- Closes the top of a welded diesel tank of about 35 L.
- The tank's folded shell is 560 mm wide over its sides and 196 mm long. The lid lies on the shell's top edges, between two end walls that stand up past them.
- A turned filler neck with a 56 mm spigot is welded in, 150 mm to one side of the middle, and centred along the length.
- The tank is vented in use, and tested for leaks at 0.2 bar.
- The filler cap is turned by hand, and the neck takes knocks from a fuel can.
- Engine vibration, damp.
- Three a year.

A flat sheet is enough, provided it withstands the leak test and welds without burning through. Taken as a long panel held at its edges over 196 mm, 3 mm sheet sees 0.02 × 196² / (2 × 3²) = 43 MPa at 0.2 bar. A 1 mm sheet would see 384 MPa and stay bulged. Three millimetres also gives the neck a firm seat.

The outline is 196 × 560 mm. It covers the shell's side edges and drops between the end walls, so every seam can be reached from outside. The neck's hole is 56.4 mm, which lets the spigot drop in and centre itself before welding.

Mild steel is laser cut, with no bend needed, and painted with the finished tank.

CAD program (CadQuery, mm):

```python
"""Fuel tank lid."""

import cadquery as cq

TANK_HALF = 280
TANK_T = 3
FUEL_TANK = (556, 505, 196, 330)
FUEL_FILLER = (FUEL_TANK[0], -150)
NECK_D = 60
PLAY = 0.4  # a tube or lug in a cut hole, before welding

tank = FUEL_TANK
filler = FUEL_FILLER

result = (
    cq.Workplane("XY")
    .rect(tank[2], 2 * TANK_HALF)
    .pushPoints([(filler[0] - tank[0], filler[1])])
    .circle((NECK_D - 4 + PLAY) / 2)
    .extrude(TANK_T)
)
```
